Two friction pivots on a laboratory electrode arm are set by hand, and each needs a knob. That makes 6,000 a year.

The knob turns on a fixed M3 bolt through a knurled, heat-set brass insert, 4 mm across under its knurl and 6 mm long, which it must hold and drive. Under it lies a 9 mm steel washer with a 3.2 mm hole, then a stack of disc springs set to 230 N. That force must go from insert to washer, not through the knob. Measured from the washer's face, the bolt ends 6.2 mm up at one pivot and 7.2 mm at the other, and it rises further into the knob as the friction washers wear and the user tightens up.

We estimate 170 N mm to tighten, still to be tested. Users may wear gloves, and they wipe the arm with 70% ethanol.

The knob only has to pass on torque. The insert sits flush with the skirt's end and bears on the steel washer. If the hub ended in the same plane, it would, at 8.8 mm across, lie on the 9 mm washer too: an insert set slightly deep would leave the 230 N to the plastic, which creeps. So the hub's end is set back 0.3 mm, and the insert stands that far out of it. The 230 N stays in metal, and that allows ABS, injection-moulded.

At 20 mm across, the estimated 170 N mm needs 170 / 10 = 17 N at the rim. Sixteen flutes, 0.6 mm deep, give fingers or gloves a hold.

A solid knob of this size would sink as it cooled. A core hollows it into a hub and a skirt, with walls of 2.4 and 2.3 mm under a 2 mm top.

The hub's bore is 4 mm across where it holds 5.7 mm of the insert's 6 mm, then runs on, slightly narrower, to 9.5 mm above the washer. The longer bolt end stands at 7.2 mm, so 2.3 mm remains for taking up wear before it could touch the top. One knob therefore serves both pivots.

CAD program (build123d, mm):

```python
"""Knob."""

from math import radians, tan
from build123d import *

KNOB_D, KNOB_H, INSERT_D, INSERT_L = 20, 11.5, 4, 6
HUB_SET = 0.3  # keeps the hub's end off the washer, on which only the insert bears


def lean(height, angle):
    return height * tan(radians(angle))


def rounded(points):
    """A face through corners (x, y) or (x, y, radius)."""
    with BuildSketch() as face:
        Polygon(*[p[:2] for p in points], align=None)
        for x, y, radius in (p for p in points if len(p) == 3):
            fillet(face.vertices().sort_by_distance((x, y, 0))[0], radius)
    return face.sketch


def turned(points):
    """A solid of revolution about z through corners (r, z) or (r, z, radius)."""
    with BuildPart() as solid:
        with BuildSketch(Plane.XZ):
            add(rounded(points))
        revolve(axis=Axis.Z)
    return solid.part


def drafted(d, bottom, top, draft, *radius):
    """A round of diameter d at its bottom, which widens upward by the draft; radius: of its lower edge."""
    return turned([(0, bottom), (d / 2, bottom, *radius), (d / 2 + lean(top - bottom, draft), top), (0, top)])


with BuildPart() as knob:
    add(turned([(INSERT_D / 2, HUB_SET), (4.4, HUB_SET), (4.6, KNOB_H - 2), (7.6, KNOB_H - 2), (7.7, 0),
                (KNOB_D / 2, 0), (KNOB_D / 2 - 0.15, KNOB_H, 1), (0, KNOB_H), (0, KNOB_H - 2), (1.8, KNOB_H - 2), (INSERT_D / 2, INSERT_L)]))
    with PolarLocations(KNOB_D / 2 + 0.5, 16, 180 / 16):
        add(drafted(2.2, 0, KNOB_H + 1, 1), mode=Mode.SUBTRACT)

result = knob.part
```
